- Holds an inductive switch, M12 x 60 with two thin nuts, upright beside a slewing drive, where a flag on the turning head passes over it.
- Heights are from the drive's underside, radii from its axis.
- Switch axis at radius 182. The flag's underside is at 128, and the switch must end 2 below it.
- Mounting pad: flat, at radius 162.5, 28 wide, from 32 to 88 high, with M5 threads at 45 and 75.
- The turning plate above starts at 116; stay below it.
- The switch's 4.3 mm cable leaves downward and needs strain relief near height 10.
- Carries only the switch, about 35 g. Outdoors.
- Two per tracker, 600 a year.

With so little load, the switch's position is all that counts. A strip of 2 mm S235, 20 wide, laser-cut and bent once, gives an upright leg and a shelf.

The shelf's top lies at 95, so the switch's thread is clamped between two nuts and its height set by turning them. The 12.3 hole is 19.5 from the pad, which puts the switch at radius 182. It is drilled after bending, so the bend's scatter doesn't move it. The shelf runs 11 past the hole's centre.

The upright is 92 long, well beyond the pad. Two 5.5 holes take the M5 screws. Near its lower end two 4 mm holes, 8 apart, let a cable tie loop round the lead at height 10, so a pull on the cable never reaches the switch. The bracket is zinc-plated.

CAD program (build123d, mm):

```python
"""Switch bracket. x = 0 is the pad's face, at radius 162.5; z = 0 is the shelf's top, 95 above the drive's underside."""

from build123d import *

SWITCH_R = 182
SWITCH_FLAT = 162.5
SWITCH_SHELF = 95
SWITCH_SCREW_Z = (45, 75)
SWITCH_W = 20
SWITCH_T = 2
SWITCH_HOLE = 12.3
SWITCH_TIE_Z, SWITCH_TIE_HOLES = 10, (4, 8)  # for a cable tie, size and pitch
SWITCH_REACH, SWITCH_DROP = SWITCH_R - SWITCH_FLAT + 11, SWITCH_SHELF - SWITCH_TIE_Z + 7
CLEAR = {2: 2.2, 3: 3.2, 4: 4.5, 5: 5.5, 6: 6.6, 8: 9, 10: 11, 12: 13.5, 16: 17.5}
X = Vector(1, 0, 0)
Z = Vector(0, 0, 1)
UNDER = (Align.CENTER, Align.CENTER, Align.MAX)


def spot(x, y, z, way=Z):
    """A place on a face; its z points out of the face."""
    return Plane((x, y, z), z_dir=way).location


def drill(spots, d, depth):
    with Locations(*spots):
        Cylinder(d / 2, depth, align=UNDER, mode=Mode.SUBTRACT)


t = SWITCH_T
with BuildPart() as p:
    with BuildSketch(Plane.XZ) as side:
        Polygon((0, 0), (0, -SWITCH_DROP), (t, -SWITCH_DROP), (t, -t), (SWITCH_REACH, -t), (SWITCH_REACH, 0), align=None)
        fillet(side.vertices().sort_by_distance((t, -t, 0))[0], t)
        fillet(side.vertices().sort_by_distance((0, 0, 0))[0], 2 * t)
    extrude(amount=SWITCH_W / 2, both=True)
    drill([Pos(SWITCH_R - SWITCH_FLAT, 0, 0)], SWITCH_HOLE, t)
    drill([spot(t, 0, z - SWITCH_SHELF, X) for z in SWITCH_SCREW_Z], CLEAR[5], t)
    drill([spot(t, side * SWITCH_TIE_HOLES[1] / 2, SWITCH_TIE_Z - SWITCH_SHELF, X) for side in (-1, 1)], SWITCH_TIE_HOLES[0], t)

result = p.part
```
